A robot's differential turns in a cage made of a cup and this lid. The lid closes the cup, backs up one side gear and carries one of the cage's two bearings.

Distances along the axle, from the middle of the cage:
- Cup: bore 92.2 mm, end face at 58 mm, flange 172 mm across. Six M8 screws on 148 mm pass through it into the crown wheel.
- Side gear: a 64 mm thrust washer bears on this part at 33.7 mm, and a 44 mm hub runs inside it as far as 58 mm. The gear's shaft, up to 36 mm thick, passes right through.
- Bearing 6011 (55 × 90 × 18 mm), inner side at 69 mm.
- A fixed cover stands at 69 mm, all round the bearing.
- Loads in the worst case: 8 kN of thrust from the gear, 13 kN across the bearing.
- Runs in grease. Three a year.

Everything here is round and concentric, so the lid is turned from C45 bar, spigot first.

The spigot fills the cup from its 58 mm face in to 33.7 mm, where the thrust washer runs. With 0.04 mm of play in the cup's bore it keeps the two bearings in line. Outside follows an 8 mm flange, then a shoulder, then the 55 mm trunnion for the bearing. A 44.1 mm bore goes right through: it guides the gear's hub as far as 58 mm and clears the shaft beyond. That leaves the trunnion a 5.4 mm wall, where 13 kN causes only about 12 MPa of bending.

The flange ends at 66 mm and the fixed cover starts at 69 mm. No screw head fits in 3 mm, so the six holes are countersunk and the heads lie flush.

The bearing's seat is 0.02 mm over size for a press fit, because this ring turns with the cage.

The model, in build123d:

```python
"""Cage lid."""

import math
from build123d import *

BEARINGS = {"32019": (95, 145, 32), "32018": (90, 140, 32), "3008": (40, 68, 21), "3307": (35, 80, 34.9), "6011": (55, 90, 18), "6208": (40, 80, 18), "6310": (50, 110, 27)}
PRESS = 0.02
CAGE_BORE = 92.2
CAGE_FLOOR = 33.7
CAGE_FLANGE_D = 172
CAGE_FLANGE_T = 8
CAGE_PCD = 148
CAGE_SCREWS = 6
CROWN_BACK = 50
CAGE_BEARING_Y = 69
SIDE_HUB_D = 44


def polar(r, angle):
    return r * math.cos(math.radians(angle)), r * math.sin(math.radians(angle))


def ring_of(pcd, count, start=0, centre=(0, 0)):
    """Points of a bolt circle."""
    return [(centre[0] + x, centre[1] + y) for x, y in (polar(pcd / 2, start + 360 * k / count) for k in range(count))]


def broken(points):
    """Corners (r, z) of a half section; a third number is the chamfer at that corner."""
    out = []
    for before, here, after in zip(points[-1:] + points, points, points[1:] + points[:1]):
        for other in (before, after) if len(here) > 2 else ():
            f = here[2] / math.dist(here[:2], other[:2])
            out.append((here[0] + f * (other[0] - here[0]), here[1] + f * (other[1] - here[1])))
        out += [here] * (len(here) == 2)
    return out


def outline(points, plane=Plane.XY, radius=0):
    with BuildSketch(plane) as sketch:
        area = sum(a[0] * b[1] - a[1] * b[0] for a, b in zip(points, points[1:] + points[:1]))
        Polygon(*(points if area > 0 else points[::-1]), align=None)
        if radius:
            fillet(sketch.vertices(), radius)
    return sketch.sketch


def half_section(points):
    return outline(broken(points), Plane.XZ)


def pressed(section, shafts=(), bores=(), by=PRESS):
    """The half section with the interference of its bearing seats, which are named by their diameters."""
    shift = {**{d / 2: by / 2 for d in shafts}, **{d / 2: -by / 2 for d in bores}}
    return [(r + shift.get(r, 0), *rest) for r, *rest in section]


CAGE_HOLES = ring_of(CAGE_PCD, CAGE_SCREWS, 30)
TRUNNION_R, TRUNNION_END, TRUNNION_BORE = BEARINGS["6011"][0] / 2, CAGE_BEARING_Y + BEARINGS["6011"][2], SIDE_HUB_D + 0.1
CAGE_JOINT, LID_SPIGOT = CROWN_BACK + CAGE_FLANGE_T, CAGE_BORE - 0.04


def cage_lid_section():
    face = CAGE_JOINT + CAGE_FLANGE_T
    return pressed([(TRUNNION_BORE / 2, CAGE_FLOOR, 1), (LID_SPIGOT / 2, CAGE_FLOOR, 1), (LID_SPIGOT / 2, CAGE_JOINT), (CAGE_FLANGE_D / 2, CAGE_JOINT, 0.5),
                    (CAGE_FLANGE_D / 2, face, 0.5), (TRUNNION_R + 4, face), (TRUNNION_R + 4, CAGE_BEARING_Y, 0.5), (TRUNNION_R, CAGE_BEARING_Y),
                    (TRUNNION_R, TRUNNION_END, 1), (TRUNNION_BORE / 2, TRUNNION_END, 0.5)], (2 * TRUNNION_R,))


HEADS = {"ISO4762": {3: (5.5, 3, 2.5), 4: (7, 4, 3), 5: (8.5, 5, 4), 8: (13, 8, 6), 10: (16, 10, 8), 12: (18, 12, 10), 20: (30, 20, 17)},
         "ISO7380": {4: (7.6, 2.2, 2.5), 5: (9.5, 2.75, 3)}, "ISO10642": {5: (11.2, 3.1, 3), 8: (17.92, 4.96, 5), 10: (22.4, 6.2, 6), 12: (26.88, 7.44, 8)},
         "ISO4017": {12: (18, 7.5, 0), 16: (24, 10, 0)}}  # across, height, key

with BuildPart() as lid:
    revolve(half_section(cage_lid_section()), Axis.Z)
    with Locations(*[(x, y, CAGE_JOINT + CAGE_FLANGE_T) for x, y in CAGE_HOLES]):
        CounterSinkHole(4.5, HEADS["ISO10642"][8][0] / 2, counter_sink_angle=90)

result = lid.part
```
